The juice tray of a fruit press has a raised middle on which the fruit is squeezed. Ribs under it carry the force to a flat steel support and centre the tray as it is set down. This is the rib nearest the middle, used left and right.

Heights are from the support's top face, radii from the press axis.

- Position: 29 mm beside the axis, running front to back. The next rib stands 58 mm further out.
- Support: 3 mm steel plate, under the rib's whole length. The beams under it end 40 mm in front of and behind the axis.
- Tray: the raised floor's underside is 16 mm up and flat to radius 116. Its wall hangs round the ribs, with an inside radius of 125.5 mm at the foot and 121.5 mm from 4 mm up.
- The tray is lowered by hand, up to 8 mm off, and must settle within about 1 mm.
- Pressure on the floor, to radius 126: 0.2 MPa, at worst 0.5.
- Wet; 6,000 a year.

The rib is a cantilever beyond the beam. It takes a strip 58 mm wide and about 83 mm long: 0.2 x 58 x 83² / 2 = 40 N·m. Flat bar of S355, 16 x 5 mm on edge, would see about 187 MPa by itself. At 0.5 MPa it would yield, but it is welded to the support and the two bend as a T. I estimate about 210 MPa there, to be tested.

The 16 mm stock height puts the rib's top exactly under the tray floor, so no machining is needed.

The ends do the centring. At the foot the rib is 236 mm long, which puts its outer corners 122 mm from the axis, about 1 mm inside the tray's wall. Each end leans in by 30°, so the top is only 217.5 mm long. A tray set down 8 mm off still finds the slope and slides into place.

Both mitres are saw cuts. The bar is tumbled, and powder coated after welding.

The model, in FreeCAD:

```python
"""Long rib. It stands on z = 0, the support's top face; x = 0 is the middle of its thickness, 29 mm beside the press axis."""

from math import radians, sqrt, tan
import FreeCAD as App
import Part
from FreeCAD import Vector

FLOOR_H = 16
RIB_T, RIB_PITCH, RIB_MITRE = 5, 58, 30
RIB_CIRCLE_R = 122  # their outer corners lie on it
LONG_RIB_X = RIB_PITCH / 2


def rib_length(x):
    """Along the lower edge of the rib that stands at x."""
    return round(2 * sqrt(RIB_CIRCLE_R ** 2 - (x + RIB_T / 2) ** 2))


x = LONG_RIB_X
bottom = rib_length(x) / 2
top = bottom - FLOOR_H * tan(radians(RIB_MITRE))

points = [(-bottom, 0), (bottom, 0), (top, FLOOR_H), (-top, FLOOR_H)]
outline = Part.makePolygon([Vector(-RIB_T / 2, y, z) for y, z in points + points[:1]])
result = Part.Face(outline).extrude(Vector(RIB_T, 0, 0))
Part.show(result)
```
